The water tank of a small robot car is filled by hand from above, and this part forms its threaded mouth; the yearly need is 12. It sits in a plain 20.4 mm bore, 7.1 mm deep, in a printed nylon neck 24 mm across, whose top face is the datum and lies 0.5 mm below the surface of the surrounding deck, in a 25 mm hole. A screw cap, M22 × 1.5 and 28 mm across, seats on the mouth and reaches 9.5 mm down from it without touching the deck; its top 3 mm inside are unthreaded, and it is opened daily, with grit about.

Grit and daily turning would wear a thread printed in nylon, so the mouth is a separate brass turning, glued into the neck over its full 7.1 mm.

The body is 20 mm, which leaves 0.2 mm all round for glue. A 24 mm flange, 1 mm thick, sets the height and still passes the deck's hole. The mouth stands 11 mm above the datum, so the cap's skirt ends 1 mm clear of the deck.

A 3 mm relief above the flange lets the threading tool run out. Cap and bush then share 4 mm of thread, more than two turns, which is ample for a vented tank. The bore is 17.5 mm: as wide as I can make it for pouring while 1.15 mm of wall remains at the relief.

CAD program (CadQuery, mm):

```python
"""Filler bush. A bottle neck, M22 x 1.5; its flange lies on the tank's neck at z = 0."""

import cadquery as cq

TANK_WALL = 1.6
FILLER_NECK_D = 24
FILLER_NECK_H = 5.5
FILLER_THREAD = 22
FILLER_BORE = 17.5
BUSH_D = 20
BUSH_FLANGE = 1
BUSH_H = 11
BUSH_RELIEF_D = 19.8
THREAD_RELIEF_L = 3
EDGE = 0.5  # lead-in chamfers


def turned(*points):
    """A round piece from its (radius, z) corners."""
    return cq.Workplane("XZ").polyline(points).close().revolve(360, (0, 0), (0, 1))


thread, body, bore, foot, relief = FILLER_THREAD / 2, BUSH_D / 2, FILLER_BORE / 2, -FILLER_NECK_H - TANK_WALL, BUSH_FLANGE + THREAD_RELIEF_L

result = turned((bore, foot), (body - EDGE, foot), (body, foot + EDGE), (body, 0), (FILLER_NECK_D / 2, 0), (FILLER_NECK_D / 2, BUSH_FLANGE), (BUSH_RELIEF_D / 2, BUSH_FLANGE),
                (BUSH_RELIEF_D / 2, relief), (thread, relief), (thread, BUSH_H - 2 * EDGE), (thread - 2 * EDGE, BUSH_H), (bore, BUSH_H))
```
